Design the adjusting needle that throttles the air leaving an air cylinder's end cushion. Depths count from the spot face on the cap's side. The hole is about 9.5 mm in diameter down to 5.6, where the ring's thread is cut, then 8 mm down to 12.5, then M5 x 0.8 down to 18.9, and ends in a sharp-edged 3.2 mm seat at 21.5. Air enters beside the needle just before the seat. A fixed ring with a 6.1 mm hexagonal hole fills the mouth down to 4.0 and stops the needle from coming out; its rim stands 1.5 mm proud. A 5.5 x 1.5 O-ring seals the 8 mm bore and must hold the setting. Pressure reaches 12.4 bar. A fitter sets it with a screwdriver, over three turns from shut. Yearly need: 2,400.

Everything here is round and small, and it must turn smoothly in an aluminium thread, so it is turned from C360 brass.

A 60 degree cone meets the edge of the 3.2 mm seat. The needle is drawn one turn open: 0.8 mm further in it shuts, and 1.6 mm further out its collar meets the ring at depth 4.0. That makes the three turns.

The 7.9 mm collar carries the O-ring in a groove of 5.6 mm diameter. A 1.5 mm cord in a 1.2 mm gap is squeezed by 20%, which seals and gives the friction that keeps the setting. The collar also takes the push of the air: 1.24 MPa × 50 mm² = 62 N.

A 5.8 mm stub passes through the ring's hexagon with a 1.5 mm screwdriver slot. Fully open, its top is still 1.4 mm below the ring's rim, so it doesn't get knocked.

The part in build123d (millimetres):

```python
"""Needle."""

import math
from build123d import *

NEEDLE_TOP, NEEDLE_STUB_D, NEEDLE_SLOT = 1.5, 5.8, (1.5, 1.5)
NEEDLE_COLLAR_D = 7.9
NEEDLE_COLLAR = (5.6, 10.5)
NEEDLE_GROOVE_D = 5.6
NEEDLE_GROOVE = (7.3, 9.3)
NEEDLE_M = 5
NEEDLE_PITCH = 0.8
NEEDLE_NECK_D = 3.8
NEEDLE_THREAD = (12, 17.3)
NEEDLE_STEM_D, NEEDLE_ANGLE, NEEDLE_TIP, NEEDLE_SEAT_D, NEEDLE_SEAT = 3.6, 30, 22, 3.2, 21.5
NEEDLE_SHUT = NEEDLE_PITCH


def tan(degrees):
    return math.tan(math.radians(degrees))


def turned(points, axis=Axis.Z):
    """A solid of revolution: points are (radius, z) about Z, or (x, radius) about X."""
    with BuildPart() as part:
        with BuildSketch(Plane.XZ):
            Polygon(*points, align=None)
        revolve(axis=axis)
    return part.part


def needle_cone():
    """Depth at which the needle's cone starts, and the radius of its tip."""
    start = NEEDLE_SEAT - NEEDLE_SHUT - (NEEDLE_STEM_D - NEEDLE_SEAT_D) / 2 / tan(NEEDLE_ANGLE)
    return start, NEEDLE_STEM_D / 2 - (NEEDLE_TIP - start) * tan(NEEDLE_ANGLE)


cone, tip = needle_cone()
stub, collar, groove, neck, thread, stem = (d / 2 for d in (NEEDLE_STUB_D, NEEDLE_COLLAR_D, NEEDLE_GROOVE_D, NEEDLE_NECK_D, NEEDLE_M, NEEDLE_STEM_D))
rows = [(0, NEEDLE_TOP), (stub, NEEDLE_TOP), (stub, NEEDLE_COLLAR[0]), (collar, NEEDLE_COLLAR[0]), (collar, NEEDLE_GROOVE[0]), (groove, NEEDLE_GROOVE[0]),
        (groove, NEEDLE_GROOVE[1]), (collar, NEEDLE_GROOVE[1]), (collar, NEEDLE_COLLAR[1] - 0.3), (collar - 0.3, NEEDLE_COLLAR[1]), (neck, NEEDLE_COLLAR[1]),
        (neck, NEEDLE_THREAD[0]), (thread, NEEDLE_THREAD[0]), (thread, NEEDLE_THREAD[1] - 0.5), (thread - 0.5, NEEDLE_THREAD[1]), (stem, NEEDLE_THREAD[1]),
        (stem, cone), (tip, NEEDLE_TIP), (0, NEEDLE_TIP)]
with BuildPart() as needle:
    add(turned([(r, -depth) for r, depth in rows]))
    with Locations((0, 0, -NEEDLE_TOP)):
        Box(NEEDLE_COLLAR_D, NEEDLE_SLOT[0], 2 * NEEDLE_SLOT[1], mode=Mode.SUBTRACT)

result = needle.part
```
